One side of a robot's forearm is an open chamber full of cables, and needs a removable cover against flux and drips. Datum: the wrist axis on the chamber's rim; x runs toward the elbow, y across.

- Rim: the outline round circles of radius 33.5 at (0, 0), 20 at (44, ±21.5) and 41.5 at (124, 0).
- Threads in the rim: M3, 8 mm deep, at (18, ±32) and (122, ±37).
- A foam gasket lies on the rim, 1.5 mm thick, to be squeezed to 1 mm, no more and no less. It passes inside the screws, where notches 5.8 mm wide leave the metal bare.
- Leads and a connector rise 5.5 mm above the rim.
- The forearm rolls past the upper arm, so the cover and its screws must stay within 11 mm of the rim.
- Volume: 300 a year.

The cover is a shallow shell with screw wells and a shaped face, which moulding gives in one piece. It is ABS with a 2 mm wall, which thins to 1.4 mm at the 45° flanks of the steps in the face.

The face lies 10 mm above the rim, within the 11 allowed, and leaves 8 mm inside for leads that need 5.5. The sides go up almost straight for 3 mm and then slope in by about 3 mm. Two strips along the long edges lie 1.2 mm lower, and behind x = 150 the face falls away at 8°.

The gasket's squeeze mustn't depend on how hard a fitter turns the screw. Each screw therefore passes through a 5.4 mm foot that stands 1 mm below the cover's edge and lands on the metal. The wells are open to the side, and their seats leave 3.8 mm under the head, so M3 × 10 screws have 6.2 mm of thread and sink below the face. Inside, the corner between face and slope has a 1 mm radius.

The part in CadQuery (millimetres):

```python
"""Forearm idle cover. The chamber's rim lies at z = -61 here, and the cover's face looks down, at z = -71."""

import math
import cadquery as cq

WRIST_R, FORE_HALF_H, FORE_KNEE, FORE_TAIL = 33.5, 41.5, 44, 124
FORE_RIM = 61
FORE_SCREWS = [(x, s * y) for x, y in ((18, 32), (122, 37)) for s in (1, -1)]
FORE_COVER_FACE, FORE_BAND, FORE_BEVEL = 71, 4, 3
FORE_COVER_WALL = 2
MOULDED_ROOT = 0.5  # the radius in the inside corners of covers and lids, as a part of their wall
COVER_STEP, COVER_WELL, COVER_SEAT = 1.2, 6.2, 2.8
GASKET_GAP = 1
COVER_FOOT = 5.4
COVER_BOSS = 12
FORE_SWEEP = [(31, 39), (88, 23.5), (147, 34)]  # the step across the cover
FORE_CREASE, FORE_CREASE_FALL = 150, 8  # behind it the forearm's covers fall away at this angle
CLEAR = {3: 3.4}  # ISO 273 medium


def polar(r, angle, centre=(0, 0)):
    return centre[0] + r * math.cos(math.radians(angle)), centre[1] + r * math.sin(math.radians(angle))


def outline(circles, z, grow=0):
    """The wire around a row of circles, at height z, grown by so much all round."""
    normals = []
    for a, b in zip(circles, circles[1:] + circles[:1]):
        lean = (a[2] - b[2]) / math.dist(a[:2], b[:2])
        normals.append(math.degrees(math.atan2(b[1] - a[1], b[0] - a[0]) - math.acos(lean)))
    path = cq.Workplane("XY", origin=(0, 0, z))
    for i, (a, come, go) in enumerate(zip(circles, normals[-1:] + normals, normals)):
        r, sweep = a[2] + grow, (go - come) % 360
        start, middle, end = (polar(r, come + sweep * t, a) for t in (0, 0.5, 1))
        path = path.lineTo(*start) if i else path.moveTo(*start)
        path = path.threePointArc(middle, end)
    return path.close().val()


def tapered(circles, levels):
    """An outline lofted through levels (height, grow): draft and bevels."""
    return cq.Workplane(obj=cq.Solid.makeLoft([outline(circles, z, grow) for z, grow in levels], True))


def fore_cheek():
    knee_y, knee_r = FORE_HALF_H - 20, 20
    return [(0, 0, WRIST_R), (FORE_KNEE, -knee_y, knee_r), (FORE_TAIL, 0, FORE_HALF_H), (FORE_KNEE, knee_y, knee_r)]


def cover_hollows(z):
    """The parts of a cover's face that lie a step lower, with the step's flank at 45 degrees."""
    hollows = []
    for way in (1, -1):
        points = [cq.Vector(x, way * y, 0) for x, y in FORE_SWEEP]
        a, b = points[0], points[-1]
        out = cq.Vector(0, 0, way).cross(b - a).normalized()
        lead_in, run_out = a + (a - points[1]).normalized() * 14, b + (b - points[-2]).normalized() * 14
        rim = [run_out, run_out + (b - a) * 0.6 + out * 30, b + out * 150, a + out * 150, lead_in + (a - b) * 0.6 + out * 30, lead_in]
        sketch = cq.Workplane("XY", origin=(0, 0, z - COVER_STEP)).spline([lead_in, *points, run_out]).polyline(rim).wire()
        face = cq.Face.makeFromWires(sketch.val())
        flank = (cq.Vector(0, 0, 1) - out).normalized() * 3
        hollows.append(cq.Workplane(obj=cq.Solid.extrudeLinear(face, flank)))
    hollows.append(
        cq.Workplane("XY")
        .box(38, 2 * FORE_HALF_H, 6, centered=(False, True, False))
        .translate((-8, 0, 0))
        .rotate((0, 0, 0), (0, 1, 0), FORE_CREASE_FALL)
        .translate((FORE_CREASE, 0, z))
    )
    return hollows


def cover_body():
    body = tapered(
        fore_cheek(),
        [(FORE_RIM + GASKET_GAP, 0), (FORE_RIM + FORE_BAND, -0.15), (FORE_COVER_FACE, -FORE_BEVEL)],
    )
    for hollow in cover_hollows(FORE_COVER_FACE):
        body = body.cut(hollow)
    for x, y in FORE_SCREWS:
        foot = cq.Solid.makeCone(COVER_FOOT / 2, COVER_FOOT / 2 + 0.05, GASKET_GAP, cq.Vector(x, y, FORE_RIM))
        body = body.union(cq.Workplane(obj=foot))
    for x, y in FORE_SCREWS:
        well = [(x, y, COVER_WELL / 2), (x, y * 1.3, COVER_WELL / 2)]
        body = body.cut(tapered(well, [(FORE_RIM + GASKET_GAP + COVER_SEAT, 0), (FORE_COVER_FACE + 1, 0.3)]))
    holes = (
        cq.Workplane("XY", origin=(0, 0, FORE_RIM))
        .pushPoints(FORE_SCREWS)
        .circle(CLEAR[3] / 2)
        .extrude(FORE_COVER_FACE - FORE_RIM)
    )
    return body.cut(holes)


def cover_inside(top):
    """What lies under a cover's face, up to that height, with the corner between face and bevel rounded."""
    wall = FORE_COVER_WALL
    knee, slope = FORE_RIM + FORE_BAND - 0.7, FORE_BEVEL / (FORE_COVER_FACE - FORE_RIM - FORE_BAND)
    inside = tapered(
        fore_cheek(),
        [(FORE_RIM - 1, 0.05 - wall), (knee, -0.15 - wall), (top, -0.15 - wall - slope * (top - knee))],
    )
    for hollow in cover_hollows(top):
        inside = inside.cut(hollow)
    bevel = [face for face in inside.faces().vals() if abs(face.BoundingBox().zmin - knee) < 0.1]
    edges = [e for face in bevel for e in face.Edges() if e.BoundingBox().zmin > knee + 0.1]
    return inside.newObject(edges).fillet(MOULDED_ROOT * wall)


def cover_room():
    """The inside of a cover, less its screw bosses."""
    room = cover_inside(FORE_COVER_FACE - FORE_COVER_WALL)
    for x, y in FORE_SCREWS:
        boss = [(x, y, COVER_BOSS / 2), (x, y * 1.3, COVER_BOSS / 2)]
        room = room.cut(tapered(boss, [(FORE_RIM - 2, 0), (FORE_COVER_FACE, 0.4)]))
    return room


result = cover_body().cut(cover_room()).mirror("XY")
```
